A slipping clutch in a robot's brake needs a plate that spreads a disc spring's 290 N over a dry friction lining and turns with the hub. The hub is 38 mm across with two flats 36 mm apart; lining and spring are both 46 mm outside and 38.3 mm inside. As the lining wears, the plate has to follow it along the hub, it passes on up to 2.7 Nm when the clutch slips, oil must stay away, and there is about 1 mm of height for it. Yearly need: 6,000.

The plate must turn with the hub yet slide along it, so its bore has two flats with 0.075 mm of play each. Its round parts clear the hub by 0.15 to 0.22 mm, as their arcs are a little tighter than a full circle's.

The torque reaches the hub at the ends of the flats, about 6 mm either side of their middle. There 2.7 Nm pushes with 2.7 / 0.012 = 225 N on a thin edge. Soft steel could be dented and stick, so the plate is spring steel, 0.8 mm thick. The lining backs it over nearly its whole ring, so it hardly bends.

The outside is 46 mm, the same as lining and spring, which leaves a ring 3.78 mm wide at its narrowest.

A flat ring with a shaped hole is a blanking job at 6,000 a year. Tumbling takes off the burr, which would otherwise cut the lining. The steel is left bare and without oil, which keeps the friction dry.

The part in build123d (millimetres):

```python
"""Large pressure plate."""

from collections import namedtuple
from functools import cache
from math import asin, cos, degrees, radians, sin, tan
from build123d import *

SIZES = dict(
    name=("Large", "Medium", "Small"),
    r=(74.5, 58, 45),
    port_z=(89.3, 67.6, 61.7),
    port_x=(86.7, 67.5, 54),
    crotch=(6, 5, 4),  # blend between barrel and port, where it is tightest
    flange_t=(3.5, 3, 2.2),
    mouth=(10.5, 7.6, 6),  # where the barrel begins
    rim=(143, 104.5, 90.5),  # middle of the slanted rim
    crown=(176, 134, 113.5),
    crown_tilt=(10, 12, 12),
    cap_corner=(12, 12, 10),
    cap_wall=(2.5, 2, 2),
    post_r=(64.5, 49, 37),
    post_m=(4, 3, 3),
    post_stud=(10, 8, 6),  # male end of a board post
    cap_posts=(((30, 20), (90, 10), (150, 0), (210, 0), (270, 10), (330, 20)), ((45, 14), (135, 0), (225, 0), (315, 14)), ((60, 14), (180, 0), (300, 14))),  # angle, length
    wall=(3, 2.8, 2.5),
    stock=(1.2, 1.2, 0.5),  # on the casting's machined faces
    web=(5, 4.5, 4),  # bulkhead and rear wall
    bolts=(10, 10, 8),  # coupling
    bolt_m=(6, 4, 3),
    bolt_l=(14, 12, 8),
    bolt_r=(66, 51, 39),
    keyhole=(12, 9, 7),
    land_h=(1.6, 1, 0.8),  # carries the slide ring on the output flange, and stays under the spanner
    align_l=(20, 16, 16),  # alignment screw
    pilot_r=(59, 46, 34),  # spigot and seal hub
    hub_fillet=(1, 0.5, 0.5),  # where the output flange's rim meets its seal hub
    neck_bore=(100, 82, 61),  # of a tube end, under the groove for its bolt heads
    neck_fillet=(3, 1.5, 1.5),  # in that groove's corners
    seal_w=(6, 4, 2.5),
    flange_seal=((24, 32, 4), (19, 27, 4), (16, 22, 3)),  # on the motor shaft: bore, outside, width
    shield_seal=((25, 32, 4), (20, 26, 4), (17, 23, 3)),
    gear=(32, 25, 17),  # catalogue size of the hat-type strain wave gear
    gear_r=(71, 55, 40),
    spline_r=(55, 42.5, 30),
    cup_r=(41, 32, 22),
    spline_z=((9.5, 23.5), (7, 17), (5, 11.5)),
    shoulder=(50, 40, 30),  # seat of the gear
    gear_m=(5, 4, 3),
    gear_screw_r=(66, 51, 37),
    gear_screw_at=(0, 15, 0),
    gear_screw_l=(35, 30, 25),
    out_screw_r=(50, 38.5, 27),
    out_screw_l=(30, 25, 16),
    out_screw_z=(2, 0, 1),
    stator_r=(47.5, 40, 30),
    rotor_r=(27, 26, 15),
    stack=((61, 106), (49, 73.5), (40, 54)),  # laminations
    end_turns=(7, 5, 5),
    end_turns_r=(43.5, 36.5, 27.5),  # 1.5 or more clear of the cast wall
    lead_pocket=(12, 10, 8),  # in the end winding
    lead_hole=(16, 14, 11),
    lead_rise=(4.5, 3, 3.5),  # of the motor's leads over its laminations
    deck=(119.5, 84.5, 65),  # back of the motor's rear wall
    bearing=("6805", "6804", "6803"),
    axle_bearing=("6804", "6802", "6801"),
    axle_r=(10, 7.5, 6),
    axle_bore=(16, 12, 9),
    brake_at=(240, 255, 240),
    reader_at=(180, 180, 120),
    hub_r=(19, 15, 13),  # brake hub
    hub_pin_l=(8, 6, 6),
    star_arm=((12, 3), (12, 3), (8.5, 2.4)),  # width at root and tip
    clutch=((0.6, 0.9, 0.65), (0.5, 0.75, 0.5), (0.4, 0.55, 0.35)),  # its disc spring: thickness, free rise of the cone, squeeze
    circlip=((36, 1.75, 4.2), (28.6, 1.5, 3.5), (24.9, 1.2, 3.1)),  # DIN 471: groove, thickness, width
    board=(136, 98.5, 79),
    board_r=(69.5, 53.5, 41),
    heat_posts=((270, 330), (225, 315), ()),  # these posts clamp the heat plate to their bosses
    plugs_x=(46, 33, 23),  # the row of sockets
    notch_x=(58.5, 44, 32),  # the wires rise past the board here
    post_l=(16, 12, 12),
    disc_r=(28, 20, 15),
    bushing_bore=(3.4, 2.5, 2),
    heavy_sockets=(("J1", "J3"), ("J3",), ()),  # these power sockets are XT30, the others Nano-Fit
)
Size = namedtuple("Size", SIZES)
LARGE, MEDIUM, SMALL = (Size(*column) for column in zip(*SIZES.values()))
STAR_Z = 3
STAR_T = 1.2
STAR_RING = 4
THRUST_T = 0.8
THRUST_PLAY = 0.15
PRESSURE_T = 0.8
HUB_FLAT = 1
UP = (Align.CENTER, Align.CENTER, Align.MIN)


def polar(r, angle):
    return r * cos(radians(angle)), r * sin(radians(angle))


def outline(points):
    """Corners (r, z), (r, z, chamfer) or (r, z, -radius), as points (r, z, radius of the arc that ends there; positive if it turns left)."""
    path = []
    for before, (r, z, *edge), after in zip([points[-1], *points], points, [*points[1:], points[0]]):
        if not edge:
            path.append((r, z, 0))
            continue
        corner = Vector(r, z)
        back, on = ((Vector(*p[:2]) - corner).normalized() for p in (before, after))
        leg = edge[0] if edge[0] > 0 else -edge[0] / tan(radians(back.get_angle(on)) / 2)
        arc = 0 if edge[0] > 0 else edge[0] if back.cross(on).Z > 0 else -edge[0]
        path += [(r + back.X * leg, z + back.Y * leg, 0), (r + on.X * leg, z + on.Y * leg, arc)]
    return path


def section(points):
    """Half section of a round piece."""
    path = outline(points)
    with BuildSketch(Plane.XZ) as sketch:
        with BuildLine():
            for a, b in zip([path[-1], *path], path):
                RadiusArc(a[:2], b[:2], -b[2]) if b[2] else Line(a[:2], b[:2])
        make_face()
    return sketch.sketch


def pressure_plate_z(s):
    return s.deck + STAR_Z + STAR_T + THRUST_T


def hub_flats(s):
    """Distance from the axis and lower end of the two flats that drive the pressure plate. They leave it room to follow the linings' wear."""
    return s.hub_r - HUB_FLAT, pressure_plate_z(s) - 0.5


def pressure_plate_bore(s):
    """Corners (x, y, radius) of a round bore with two flats."""
    bore, flat_y = s.hub_r + THRUST_PLAY, hub_flats(s)[0] + THRUST_PLAY / 2
    half = degrees(asin(flat_y / bore))
    side = [(bore, -half, 1), *((bore / cos(radians(half / 3)), share * half / 1.5, bore - 0.8) for share in (-1, 0, 1)), (bore, half, 1)]
    return [(*polar(r, turn + angle), radius) for turn in (0, 180) for r, angle, radius in side]


@cache
def make_pressure_plate(s):
    with BuildPart() as plate:
        Cylinder(s.hub_r + STAR_RING, PRESSURE_T, align=UP)
        extrude(flat(pressure_plate_bore(s)), amount=PRESSURE_T, dir=(0, 0, 1), mode=Mode.SUBTRACT)
    return plate.part


def flat(corners):
    """A flat outline through corners (x, y, radius)."""
    return Plane.XZ.to_local_coords(section([(x, y, -radius) for x, y, radius in corners]))


result = make_pressure_plate(LARGE)
```
